- Links a robot's shoulder and elbow, whose parallel axes are 590 mm apart. Datum: the shoulder axis and the robot's mid-plane, outward positive.
- Shoulder reducer: output 140 mm across, face at 88 mm; twelve M8 on 116 mm, three M10 on 82 mm. Turret ends at 68.
- Elbow reducer: 116 mm across, face at 86; twelve M6 on 96, three M8 on 72. Elbow ends at 62.
- Loads: 1,960 N m peak at the shoulder; 530 N and 265 N m at the elbow, with the tool 0.98 m beyond it. Stiffness matters.
- A 30 mm conduit runs along the arm, clamped 122 and 469 mm from the shoulder by M4 pairs 52 mm apart.
- Shoulder stops touch 77 mm either side of the centreline, 130 to 172 mm along and 110 to 144 mm out.
- A 24 mm screw head circles the elbow axis at 99 mm radius, 77.5 out; it must meet a 16 x 26 mm crush cup at each end of travel. Its centre is then 491 mm along and 9 mm to the rear, or 666 mm along and 64 mm to the rear.
- Each reducer needs an M10 x 1 grease port, reached from outside: 48 mm from the shoulder axis, 38 mm from the elbow axis.
- 400 a year.

Stiffness picks the material. With a closed box about 92 x 111 mm at the waist, the slope at the elbow lowers the tool by 0.5 mm in ductile iron and by 1.2 mm in aluminium. The shoulder's peak torque bends that waist to about 30 MPa.

The arm is sand cast hollow, with side walls of 6 mm and draft from its middle. The conduit runs inside and comes out through a pocket at each end, where posts carry its clamps. The same pockets give access to the reducer screws.

Under the screw heads 25 mm of iron remain at the shoulder and 20 mm at the elbow. At 0.15 friction the shoulder screws hold about 3.3 kN m, against 1.96 needed. The hub faces stop 2 mm short of turret and elbow. Both reducer seats are finished in one holding, which keeps the axes parallel.

Blocks for the shoulder stops and two tapped backings for the cups are cast on. The backings' seats look back toward the arm's middle, against the draft, so each needs a core.

The model, in CadQuery:

```python
"""Lower arm. X runs from the shoulder axis (J2) to the elbow axis (J3), and Z to the rear; Y is 0 in the robot's mid-plane, and outward is -Y."""

import math
import cadquery as cq

PITCH = {3: 0.5, 4: 0.7, 5: 0.8, 6: 1.0, 8: 1.25, 10: 1.5, 16: 2.0}  # ISO 261, coarse
CLEAR = {3: 3.4, 4: 4.5, 5: 5.5, 6: 6.6, 8: 9, 10: 11}  # ISO 273, medium
HEAD = {3: 5.5, 4: 7, 5: 8.5, 6: 10, 8: 13, 10: 16, 16: 24}  # ISO 4762
WAYS = {"+Y": (0, 1, 0), "-Y": (0, -1, 0), "+Z": (0, 0, 1)}
CENTRE = [(0, 0)]
STOCK = 2.5  # machining stock on the castings
LEAD = 0.5  # lead-in chamfer of bores and spigots
RUN_OUT = 3  # pitches of drilled hole under a thread
GAUGE = 4  # the blade or pin that fits both halves of a zero mark


class Holes:
    """Holes in the face that looks along `way` at `level`; points are its other two coordinates.
    kind: drill, tap, bore (flat floor, with a lead-in) or spot (flat floor)."""

    def __init__(self, way, level, points, d, depth, kind="drill", fine=0, frame=cq.Location()):
        self.way = way
        self.level = level
        self.points = points
        self.d = d
        self.depth = depth
        self.kind = kind
        self.fine = fine
        self.frame = frame  # of a face that stands askew

    @property
    def pitch(self):
        return self.fine or PITCH[self.d]

    @property
    def core(self):
        return round(self.d - self.pitch, 1)

    @property
    def floor(self):
        return self.level - self.depth * sum(WAYS[self.way])

    def places(self):
        return [self.frame * spot(self.way, self.level, p) for p in self.points]


def spot(way, level, point=(0, 0)):
    """A place on a face, with its Z along the way that the face looks."""
    u, v = point
    at = (u, level, v) if way[1] == "Y" else (u, v, level)
    return cq.Location(cq.Plane(at, (1, 0, 0), WAYS[way]))


def polar(r, angle, centre=(0, 0)):
    return centre[0] + r * math.cos(math.radians(angle)), centre[1] + r * math.sin(math.radians(angle))


def clusters(d, start, spread, centre=(0, 0)):
    """Three groups of bolts, between the crankshafts of a cycloidal reducer."""
    return [polar(d / 2, start + 120 * k + a, centre) for k in range(3) for a in spread]


def mirrored(half):
    """An outline that is symmetric about its first coordinate's axis, from one half."""
    return [*half, *[(p[0], -p[1], *p[2:]) for p in half[::-1] if p[1]]]


ARM = 590  # J2 to J3


class Cup:
    """A tube of 6063-T6 that folds up under an overrun, and is then replaced. One screw holds its floor; a soft plug in its mouth takes light knocks."""

    def __init__(self, length, m):
        self.length = length
        self.m = m


J3_CUP = Cup(26, 4)


class Cycloid:
    """Two-stage cycloidal reducer."""

    def __init__(self, carrier, cranks, bolts):
        self.carrier = carrier  # diameter of the output
        self.cranks = cranks  # angle of the first crankshaft
        self.bolts = bolts  # (thread, points) in the output face


J2_CLUSTER, J3_CLUSTER = -8, -112  # angles of the bolt groups in the lower arm's pockets
J2_RV = Cycloid(140, J2_CLUSTER + 60, ((8, clusters(116, J2_CLUSTER, (-22.5, -7.5, 7.5, 22.5))), (10, clusters(82, J2_CLUSTER, (0,)))))
J3_RV = Cycloid(116, J3_CLUSTER + 60, ((6, clusters(96, J3_CLUSTER, (-24, -8, 8, 24))), (8, clusters(72, J3_CLUSTER, (0,)))))
J2_FACE = -88


class Clamp:
    """A saddle and a strap, on two screws."""

    def __init__(self, length, span):
        self.length = length
        self.span = span  # of the screws


CONDUIT_CLAMP = Clamp(60, 52)
CLAMP_SCREW = 4
SHOULDER_HUB, ELBOW_HUB = 97, 72
ARM_ROWS = [  # along; half width; outer face, inner face; the inner edge's bevel
    (-110, 97, -122, -71, 2), (0, 97, -144, -71, 2), (60, 84, -174, -74, 4), (130, 64, -219, -98, 10), (200, 54, -240, -118, 14), (300, 48, -244, -129, 15),
    (400, 46, -237, -126, 15), (460, 50, -215, -111, 12), (525, 61, -176, -90, 6), (ARM, 72, -138, -86, 2), (ARM + 90, 72, -114, -86, 2)]
ARM_WALL, ARM_EDGE, ARM_DRAFT = 6, 12, 0.02
ARM_TUNNEL = (95, 496, 40)  # its sections: from, to, step
ARM_HUB_FACES = (-70, -64)
POCKETS = [((0, 72), (122, 33), -113), ((ARM, 56), (469, 32), -106)]  # (place, radius) at the hub and at the tip; floor
ARM_CLAMPS, ARM_CLAMP_SEAT = [tip for _, (tip, _), _ in POCKETS], -171
ARM_PADS, ARM_PAD = (199, 393), (24, 74, 3)
ARM_BLOCK, ARM_BLOCK_STEP = ((130, 172), (-144, -110), -77), -66  # the front stop of J2: along, across, its face; the step under it; the rear stop is its mirror image
ARM_LUG, ARM_LUG_Y = [(12, 56), (21, 88), (62, 88), (57, 40)], (-104, -87)  # it carries the upper stop of J3, from J3; its two faces
ARM_LUG_POCKET, ARM_MARK = ((26, 45, 50, 77), 4), (68, 45)  # in its outer face: outline, depth; the J3 zero mark
STOP, STOP_AT, STOP_Y = 16, (99, -13), -77.5  # the cap screw on the elbow that meets both cups: thread, radius and angle; the cups' plane
J3_STOPS = [(82, 3.5, -112), (-143, 18, -90)]  # J3 where its head meets a cup, that cup's skew, and its backing's root
BACKING, BACKING_TOP = [(0, -46), (0, 9), (14, 6), (22, -10), (22, -30), (12, -46)], -66  # from the cup's seat: back, outward
J2_ARM_MARK = [(SHOULDER_HUB - 13, 0), (SHOULDER_HUB - 2, 0)], 4  # half of a zero mark: the slot's ends, depth
J3_FACE = -86  # the reducer's output face
ARM_PILOTS = [Holes("+Y", top, [(x, 0)], rv.carrier, top - face, "bore") for x, rv, top, face in ((0, J2_RV, ARM_HUB_FACES[0], J2_FACE), (ARM, J3_RV, ARM_HUB_FACES[1], J3_FACE))]
ARM_FLOORS = [Holes("-Y", floor - 6, [(x, 0)], 2 * r - 4, 6, "spot") for (x, r), _, floor in POCKETS]
ARM_BOLTS = [Holes("-Y", floor, [(x + u, -v) for u, v in points], CLEAR[m], face - floor) for ((x, _), _, floor), rv, face in zip(POCKETS, (J2_RV, J3_RV), (J2_FACE, J3_FACE)) for m, points in rv.bolts]
ARM_PLUGS = [Holes("-Y", POCKETS[0][2], [polar(48, -J2_RV.cranks - 120)], 10, 25, "tap", 1), Holes("-Y", POCKETS[1][2], [polar(38, 120 - J3_RV.cranks, (ARM, 0))], 10, 20, "tap", 1)]
ARM_CLAMP_THREADS = Holes("-Y", ARM_CLAMP_SEAT, [(x, z) for x in ARM_CLAMPS for z in (-CONDUIT_CLAMP.span / 2, CONDUIT_CLAMP.span / 2)], CLAMP_SCREW, 9, "tap")
ARM_MARK_HOLE = Holes("-Y", -97, [(ARM + ARM_MARK[0], ARM_MARK[1])], GAUGE, 11)


def j3_cup_seat(angle, skew):
    """On the lower arm: its Z looks at the stop screw's head at this angle of J3, its X away from the axis."""
    head, side = 270 + STOP_AT[1] - angle, -math.copysign(1, angle)
    back = head + side * (90 + skew)
    x, z = polar(HEAD[STOP] / 2 + J3_CUP.length, back, polar(STOP_AT[0], head, (ARM, 0)))
    (ux, uz), (vx, vz) = polar(1, back), polar(1, back - side * 90)
    return cq.Location(cq.Plane((x, STOP_Y, z), (vx, 0, vz), (-ux, 0, -uz)))


J3_CUP_THREADS = [Holes("+Z", 0, CENTRE, J3_CUP.m, 9, "tap", frame=j3_cup_seat(angle, skew)) for angle, skew, _ in J3_STOPS]


def outline(points, r=0.0):
    """A polygon whose corners are rounded by r, or by their own third number."""
    area = sum(p[0] * q[1] - p[1] * q[0] for p, q in zip(points, [*points[1:], points[0]]))
    corners = [cq.Vector(p[0], p[1], 0) for p in (points if area > 0 else points[::-1])]
    face = cq.Face.makeFromWires(cq.Wire.makePolygon(corners, close=True))
    for p in points:
        if radius := p[2] if len(p) > 2 else r:
            corner = min(face.Vertices(), key=lambda v: math.dist(v.toTuple()[:2], p[:2]))
            face = face.fillet2D(radius, [corner])
    return face


def disc(r, centre=(0, 0)):
    return cq.Face.makeFromWires(cq.Wire.makeCircle(r, cq.Vector(*centre, 0), cq.Vector(0, 0, 1)))


def teardrop(a, ra, b, rb):
    """Two circles and their common tangents."""
    way = math.degrees(math.atan2(b[1] - a[1], b[0] - a[0]))
    side = math.degrees(math.acos((ra - rb) / math.dist(a, b)))
    first = [cq.Vector(*polar(ra, way + t, a), 0) for t in (side, 180, -side)]
    second = [cq.Vector(*polar(rb, way + t, b), 0) for t in (-side, 0, side)]
    return cq.Face.makeFromWires(cq.Wire.assembleEdges([
        cq.Edge.makeThreePointArc(*first), cq.Edge.makeLine(first[2], second[0]),
        cq.Edge.makeThreePointArc(*second), cq.Edge.makeLine(second[2], first[0])]))


def slab(start, end, face):
    """Extrudes a face, drawn in X and Z, along Y from one level to another."""
    placed = face.moved(cq.Location(cq.Plane.named("XZ", (0, start, 0))))
    return cq.Workplane(obj=cq.Solid.extrudeLinear(placed, cq.Vector(0, end - start, 0)))


def oblong(start, end, x, length, width):
    """A slot's shape across the arm, along Y from one level to another."""
    return cq.Workplane("XZ", origin=(x, start, 0)).slot2D(length, width, 90).extrude(start - end)


def block(start, end, x0, x1, y0, y1, r, taper):
    """A rounded block along Z from one level to another, with draft toward the second."""
    body = (
        cq.Workplane("XY", origin=((x0 + x1) / 2, (y0 + y1) / 2, start))
        .placeSketch(cq.Sketch().rect(x1 - x0, y1 - y0).vertices().fillet(r))
        .extrude(abs(end - start), taper=taper)
    )
    return body if end > start else body.mirror("XY", (0, 0, start))


def drills(*patterns):
    """The tools that drill, tap, bore or spot-face each pattern of holes."""
    tools = []
    for h in patterns:
        r, deep = h.d / 2, -h.depth
        if h.kind == "tap":
            core, end = h.core / 2, deep - RUN_OUT * h.pitch
            profile = [(0, 0), (r, 0), (r, deep), (core, deep), (core, end), (0, end - core * math.tan(math.radians(20)))]
        elif h.kind == "bore":
            profile = [(0, 0), (r + LEAD, 0), (r, -LEAD), (r, deep), (0, deep)]
        else:
            profile = [(0, 0), (r, 0), (r, deep), (0, deep)]
        tool = cq.Workplane("XZ").polyline(profile).close().revolve(360, (0, 0, 0), (0, 1, 0)).val()
        tools += [tool.moved(place) for place in h.places()]
    return cq.Workplane("XY").newObject(tools)


def smooth(rows, x):
    """The row at x, on curves that pass through the given rows and never overshoot them."""
    rates = [[(v - u) / (b[0] - a[0]) for u, v in zip(a, b)] for a, b in zip(rows, rows[1:])]
    slopes = [rates[0], *([2 * p * q / (p + q) if p * q > 0 else 0 for p, q in zip(a, b)] for a, b in zip(rates, rates[1:])), rates[-1]]
    k = min(max(sum(r[0] <= x for r in rows) - 1, 0), len(rows) - 2)
    h = rows[k + 1][0] - rows[k][0]
    t = (x - rows[k][0]) / h
    return [(1 + 2 * t) * (1 - t) ** 2 * a + t * (1 - t) ** 2 * h * p + t * t * (3 - 2 * t) * b + t * t * (t - 1) * h * q for a, b, p, q in zip(rows[k], rows[k + 1], slopes[k], slopes[k + 1])]


def spaced(points, count):
    """count + 1 points at even steps along a fine polyline."""
    run = [0]
    for a, b in zip(points, points[1:]):
        run.append(run[-1] + math.dist(a, b))
    places = []
    for k in range(count + 1):
        s = run[-1] * k / count
        i = min(sum(u <= s for u in run), len(run) - 1)
        t = (s - run[i - 1]) / (run[i] - run[i - 1])
        places.append(tuple(u + (v - u) * t for u, v in zip(points[i - 1], points[i])))
    return places


def arm_section(x, z):
    """Across the arm: a rounded outer edge, a bevelled inner edge, and draft from the middle."""
    _, _, outer, inner, bevel = smooth(ARM_ROWS, x)
    beyond = max(-x / SHOULDER_HUB, (x - ARM) / ELBOW_HUB, 0) ** 6  # 1 at the tips of the hubs
    outer, inner, lean = outer + 0.6 * ARM_EDGE * beyond, inner - 2 * beyond, ARM_DRAFT * z
    edge, narrow = ARM_EDGE * z / math.hypot(z, 25), bevel * z / math.hypot(z, 25)
    half = [(outer, 0), (outer + lean, z - edge), (outer + lean + 0.32 * ARM_EDGE, z - 0.3 * edge), (outer + lean + 1.1 * ARM_EDGE, z), (inner - 2.4 * bevel, z), (inner - lean, z - narrow), (inner, 0)]
    edges = []
    for way in (1, -1):
        p = [cq.Vector(x, y, way * v) for y, v in half]
        edges += [cq.Edge.makeLine(*p[:2]), cq.Edge.makeSpline(p[1:4]), *(cq.Edge.makeLine(a, b) for a, b in zip(p[3:], p[4:]))]
    return cq.Wire.assembleEdges(edges)


def arm_loft():
    side = [polar(SHOULDER_HUB, a) for a in range(178, 90, -2)] + [smooth(ARM_ROWS, x)[:2] for x in range(0, ARM, 5)] + [polar(ELBOW_HUB, a, (ARM, 0)) for a in range(90, 1, -2)]
    return cq.Workplane(obj=cq.Solid.makeLoft([arm_section(x, z) for x, z in spaced(side, 40)]))


def arm_bow(inset=0.0, outer=None):
    """All that lies between the arm's bowed outer and inner faces, which have draft from the middle."""
    rows = [smooth(ARM_ROWS, x) for x in range(ARM_ROWS[0][0], ARM_ROWS[-1][0] + 1, 10)]
    wires = []
    for z in (-110, 0, 110):
        lean = abs(z) * ARM_DRAFT + inset
        out = [cq.Vector(r[0], outer or r[2] + lean, z) for r in rows]
        inner = [cq.Vector(r[0], r[3] - lean, z) for r in rows[::-1]]
        wires.append(cq.Wire.assembleEdges([
            cq.Edge.makeSpline(out), cq.Edge.makeLine(out[-1], inner[0]),
            cq.Edge.makeSpline(inner), cq.Edge.makeLine(inner[-1], out[0])]))
    return cq.Workplane(obj=cq.Solid.makeLoft(wires, True))


def arm_tunnel():
    sections = []
    for x in range(*ARM_TUNNEL):
        _, half, outer, inner, bevel = smooth(ARM_ROWS, x)
        z, y0, y1 = half - ARM_WALL, outer + ARM_WALL + 2, inner - ARM_WALL - 2
        section = outline(mirrored([(y0, z, 14), (y1 - 2 * bevel - 5, z, 8), (y1, z - bevel - 3, 6)]))
        sections.append(section.moved(cq.Location(cq.Plane.named("YZ", (x, 0, 0)))).outerWire())
    return cq.Workplane(obj=cq.Solid.makeLoft(sections))


def arm_body():
    (x0, x1), (y0, y1), top = ARM_BLOCK
    body = arm_loft()
    bow = arm_bow(-ARM_PAD[2])
    for x in ARM_PADS:
        outer = smooth(ARM_ROWS, x)[2]
        body = body.union(oblong(outer + 6, outer - ARM_PAD[2] - 2, x, ARM_PAD[1], ARM_PAD[0]).intersect(bow))
    body = body.union(slab(-90, ARM_HUB_FACES[0] + STOCK, disc(SHOULDER_HUB - 5)))
    body = body.union(slab(-95, ARM_HUB_FACES[1] + STOCK, disc(ELBOW_HUB - 2, (ARM, 0))))
    body = body.union(block(0, top + 22, x0 - 6.5, x1 + 6.5, y0 - 15.5, y1 + 4.5, 7, 3))  # the J2 stops, and the front one's root
    for start, end in ((-30, top), (0, -top)):
        body = body.union(block(start, end, x0 - 1, x1 + 1, y0 - 1, y1 + 1, 3, 1.5))
    body = body.union(block(-30, ARM_BLOCK_STEP, x0 - 4, x1 + 4, y0 - 6, y1 - 2, 4, 1.5))
    body = body.union(block(30, -top - 18, x0 - 4, x1 - 2, -215, -170, 6, 3))  # a pad for the user's brackets
    body = body.union(slab(*ARM_LUG_Y, outline([(ARM + x, z) for x, z in ARM_LUG], 3)))
    (u0, u1, v0, v1), depth = ARM_LUG_POCKET
    floor = ARM_LUG_Y[0] + depth
    pocket = slab(floor, ARM_LUG_Y[0], outline([(ARM + u0, v0), (ARM + u1, v0), (ARM + u1, v1), (ARM + u0, v1)], 4))
    body = body.cut(pocket.cut(slab(floor + 1, ARM_LUG_Y[0] - 1, disc(ELBOW_HUB + 1, (ARM, 0)))))
    body = body.union(slab(ARM_MARK_HOLE.level, ARM_LUG_Y[1], teardrop(ARM_MARK_HOLE.points[0], 6.5, (ARM + 50, 33), 12)))
    for h, (*_, root) in zip(J3_CUP_THREADS, J3_STOPS):
        points = [(h.frame * cq.Location((outward, 0, -back))).toTuple()[0][::2] for back, outward in BACKING]
        body = body.union(slab(root, BACKING_TOP, outline(points, 1)))
    return body


def arm_hollow():
    shoulder, elbow = [slab(floor - STOCK, -270, teardrop((x, 0), r, (tip, 0), tip_r)) for (x, r), (tip, tip_r), floor in POCKETS]
    pockets = shoulder.union(elbow).intersect(arm_bow(ARM_WALL + 4, outer=-265))
    room = arm_tunnel().union(pockets)
    for h in ARM_PILOTS:
        room = room.union(slab(h.floor + STOCK, h.level + STOCK + 5, disc(h.d / 2 - STOCK, h.points[0])))
    for x in ARM_CLAMPS:  # posts that carry the conduit's clamps
        room = room.cut(oblong(ARM_CLAMP_SEAT - STOCK, -80, x, CONDUIT_CLAMP.length + 3, 13))
    return room


arm = arm_body().cut(arm_hollow())

# Mills the stock off the hubs and the clamps' seats
arm = arm.cut(slab(ARM_HUB_FACES[0], ARM_HUB_FACES[0] + 2 * STOCK, disc(SHOULDER_HUB)))
arm = arm.cut(slab(ARM_HUB_FACES[1], ARM_HUB_FACES[1] + 2 * STOCK, disc(ELBOW_HUB, (ARM, 0))))
for x in ARM_CLAMPS:
    arm = arm.cut(oblong(ARM_CLAMP_SEAT, ARM_CLAMP_SEAT - 2 * STOCK, x, CONDUIT_CLAMP.length + 4, 20))

arm = arm.cut(drills(*ARM_PILOTS, *ARM_FLOORS, *ARM_BOLTS, *ARM_PLUGS, ARM_CLAMP_THREADS, ARM_MARK_HOLE, *J3_CUP_THREADS), clean=False)

(mark_start, mark_end), mark_depth = J2_ARM_MARK
arm = arm.cut(slab(ARM_HUB_FACES[0] - mark_depth, ARM_HUB_FACES[0] + 1, teardrop(mark_start, GAUGE / 2, mark_end, GAUGE / 2)))

result = arm
```
